Please design the upper of two parallel centre plates that hold a drone's six arms; 100 a year. Datum: plate centre, arms every 60 degrees from +x.

- Arm clamps stand below it. Their M3 bolts lie 22.5 mm to each side of the arm line, at radii 56 and 106 mm on the arms at 0 and 180 degrees, 105 and 155 mm on the others. One more M3 bolt crosses each arm at the inner radius.
- Six upright webs, 1.52 mm thick, at (±63, ±51) along y and (0, ±106) along x. Each has two 10 mm tabs, 32 mm between centres.
- A 2.6 kg battery lies on top. Its straps need M3 threads at (±79, ±55); nobody can hold a nut below.
- An 84 x 130 mm circuit board underneath must come out with the plate in place.
- A driver must reach screws below at (±107, ±68), heads 5.7 mm.

Clamps push or pull with up to 0.7 kN. The hull leaves a rounded oblong of 245 x 400 mm.

The plate is all holes and one outline, so it is laser-cut from 1.52 mm 6061-T6 and anodised. The outline, 226 x 310 mm, runs just outside the clamp bolts and stays inside the hull's oblong.

Two windows of 88 x 76 mm let the 84 mm wide board out at a slant. A 14 mm bar stays between them and ties the two sides together. Smaller windows, and a 30 mm hole between the two clamps of each arm, take out weight.

The web slots are 10.2 x 1.72 mm, which leaves 0.1 mm all round for glue. Clamp bolts get 3.4 mm holes; the cross bolts get 3.1 mm, because they locate the arms. The strap threads are clinch nuts in 4.2 mm holes, so they need no hand below. Four 9 mm wide notches in the long edges pass the driver to the screws underneath.

The model, in CadQuery:

```python
"""Upper plate. The power board comes out through either of its two large windows."""

import math
import cadquery as cq

ARM_COUNT, ARM_STEP = 6, 60
SIDE_ARMS = (0, 3)
FRAME_SCREWS = [(-107, -68), (107, -68), (0, -189)]
CLAMP_AT = {"side": (56, 106), "leg": (105, 155)}
CLAMP_PITCH = 45
CROSS_HOLE = 3.1
PLATE_T = 1.52
WEB_SIDE = (63, 51)
WEB_END = 106
WEB_TAB = 10
WEB_TAB_PITCH = 32
STRAP_Y = 55
STRAP_X = 79
CLEAR = {2: 2.4, 2.5: 2.9, 3: 3.4, 4: 4.5, 5: 5.5}
CLINCH_HOLE = 4.2


def polar(r, angle):
    return r * math.cos(math.radians(angle)), r * math.sin(math.radians(angle))


def grid(dx, dy, at=(0, 0)):
    return [(at[0] + i * dx / 2, at[1] + j * dy / 2) for i in (-1, 1) for j in (-1, 1)]


def kind_of(arm):
    return "side" if arm in SIDE_ARMS else "leg"


CLAMP_BOLTS = [polar(math.hypot(x, y), k * ARM_STEP + math.degrees(math.atan2(y, x))) for k in range(ARM_COUNT)
               for x in CLAMP_AT[kind_of(k)] for y in (-CLAMP_PITCH / 2, CLAMP_PITCH / 2)]
CROSS_BOLTS = [polar(CLAMP_AT[kind_of(k)][0], k * ARM_STEP) for k in range(ARM_COUNT)]
SIDE_WEB_TABS = [(x, y + dy) for x, y in grid(2 * WEB_SIDE[0], 2 * WEB_SIDE[1])
                 for dy in (-WEB_TAB_PITCH / 2, WEB_TAB_PITCH / 2)]
END_WEB_TABS = grid(WEB_TAB_PITCH, 2 * WEB_END)
STRAP_SCREWS = grid(2 * STRAP_X, 2 * STRAP_Y)


def windows(points, width, height, radius):
    return (
        cq.Workplane("XY")
        .pushPoints(points)
        .rect(width, height)
        .extrude(PLATE_T)
        .edges("|Z")
        .fillet(radius)
    )


def plate_outline(nose):
    """A centre plate: a corner beside each clamp. Points in nose would add a tongue at both ends; this plate has none."""
    quarter = [(113, 76), (106, 126), (56, 155), *nose]
    half = [*quarter, *[(-x, y) for x, y in reversed(quarter)]]
    return (
        cq.Workplane("XY")
        .polyline([*half, *[(-x, -y) for x, y in half]])
        .close()
        .extrude(PLATE_T)
        .edges("|Z")
        .fillet(5)
        .pushPoints([polar(sum(CLAMP_AT[kind_of(k)]) / 2, k * ARM_STEP) for k in range(ARM_COUNT)])
        .circle(15)
        .cutBlind(PLATE_T)
        .pushPoints(CLAMP_BOLTS)
        .circle(CLEAR[3] / 2)
        .cutBlind(PLATE_T)
        .pushPoints(CROSS_BOLTS)
        .circle(CROSS_HOLE / 2)
        .cutBlind(PLATE_T)
        .pushPoints(SIDE_WEB_TABS)
        .rect(PLATE_T + 0.2, WEB_TAB + 0.2)
        .cutBlind(PLATE_T)
        .pushPoints(END_WEB_TABS)
        .rect(WEB_TAB + 0.2, PLATE_T + 0.2)
        .cutBlind(PLATE_T)
        .cut(windows(grid(186, 104), 16, 36, 7))
    )


plate = (
    plate_outline([])
    .cut(windows([(0, -45), (0, 45)], 88, 76, 8))
    .cut(windows([(0, -132), (0, 132)], 64, 30, 12))
    .pushPoints([(x + math.copysign(5, x), side * y) for x, y in FRAME_SCREWS[:2] for side in (-1, 1)])  # for the driver
    .slot2D(10 + 9, 9)
    .cutBlind(PLATE_T)
    .pushPoints(STRAP_SCREWS)
    .circle(CLINCH_HOLE / 2)
    .cutBlind(PLATE_T)
)

result = plate
```
